Please design the driving wheel's body for a small floor robot, two per robot and 200,000 a year.

Measure along the axle from its shoulder, outward. The axle's end is 7 across with two flats 5 apart; it is 7.6 long and tapers by 0.6° a side. A pilot hole in it takes a 2.6 mm tapping screw. A bearing boss 11.2 across ends 0.3 behind the shoulder, and everything else on the gear case at least 1.3 behind. A guard stands at 16.1.

A soft ribbed tyre, 42 across outside, is stretched on. Its bore is 34.8 when free and it is 13 wide; it should lie from 1.6 to 14.6.

The wheel carries up to 7 N and passes 0.05 N m, with peaks of 0.15 N m in both directions. It has to stay tight through constant reversals on dusty, damp floors.

Reversals loosen a wheel that has play, so the socket is 0.04 smaller than the axle and follows its taper. The screw draws the wheel on until the flats grip. At 0.15 N m, the flats, 4.9 wide and 7.6 long, see about 6 x 150 / (4.9² x 7.6) = 5 MPa, which ABS takes easily.

The rim is 36 across, so the tyre stretches by 3 % and holds itself. A flange 1 mm wide and 1.2 high on the inner side keeps it from creeping toward the gear case.

A 1.5 mm web joins hub and rim near the middle of the width, and six ribs on its inner side stiffen it. The screw's head lies on the web, inside the rim, clear of the guard.

Injection moulding forms socket, web and rim in one piece. The rim tapers slightly from the flange so that it leaves the mould.

The model, in FreeCAD:

```python
"""Wheel. +z points outward along the axle, and the axle's shoulder is at z = -0.6. WHEEL_AT and AXLE_END count from the gear case's inner face."""

import math
import FreeCAD as App
import Part
from FreeCAD import Vector

THIN = 1.5
LEAST_DRAFT = 0.6
MEDIUM = (2.6, 8, 2, 2.8)
WHEEL_W = 14
TRACK = 194
CASE_Y = 71
HUB_D = 36
WHEEL_AT = TRACK / 2 - WHEEL_W / 2 - CASE_Y
FLATS_D = 7
FLATS_AF = 5
AXLE_END = 26


def lean(start, to, angle=LEAST_DRAFT):
    """How far a drafted wall leans in between two levels."""
    return abs(to - start) * math.tan(math.radians(angle))


def drafted(length, width, start, to):
    """A block about the z axis, up or down to a level. Its walls lean in by the draft on the way."""
    wires = []
    for z, inset in ((start, 0), (to, lean(start, to))):
        x, y = length / 2 - inset, width / 2 - inset
        wires.append(Part.makePolygon([Vector(-x, -y, z), Vector(x, -y, z), Vector(x, y, z), Vector(-x, y, z), Vector(-x, -y, z)]))
    return Part.makeLoft(wires, True, True)


def turned(*outline):
    """A solid of revolution about z, from its (radius, height) corners."""
    points = [Vector(r, 0, z) for r, z in outline]
    face = Part.Face(Part.makePolygon(points + points[:1]))
    return face.revolve(Vector(0, 0, 0), Vector(0, 0, 1), 360)


def bore(d, mouth, end, lead):
    """A hole with a lead-in at its mouth."""
    return turned((0, mouth), (d / 2 + lead, mouth), (d / 2, mouth + math.copysign(lead, end - mouth)), (d / 2, end), (0, end))


def flatted(d, across, start, to):
    """A drafted round section with two flats."""
    cone = Part.makeCone(d / 2, d / 2 - lean(start, to), to - start, Vector(0, 0, start))
    return cone.common(drafted(d + 1, across, start, to))


rim, web = HUB_D / 2, AXLE_END - WHEEL_AT + 0.2
wheel = turned((0, -0.6), (5.2, -0.6), (5.3, web), (rim - 1.7, web), (rim - 1.6, 0), (rim + 1.2, 0), (rim + 1.2, 1), (rim + 0.07, 1), (rim - 0.07, WHEEL_W - 0.5), (rim - 0.5, WHEEL_W),
               (rim - 1.6, WHEEL_W), (rim - 1.7, web + THIN), (0, web + THIN))

rib = drafted(12, 1.1, web, 2).translated(Vector(10.8, 0, 0))
ribs = [rib.rotated(Vector(0, 0, 0), Vector(0, 0, 1), 60 * i) for i in range(6)]
wheel = wheel.multiFuse(ribs).removeSplitter()

# the screw draws the wheel onto tapered flats, which leave it no play to work the screw loose
wheel = wheel.cut(flatted(FLATS_D - 0.04, FLATS_AF - 0.04, -0.6, web - 0.2))
wheel = wheel.cut(bore(MEDIUM[3], web + THIN, 0, 0.1))

result = wheel.removeSplitter()
Part.show(result)
```
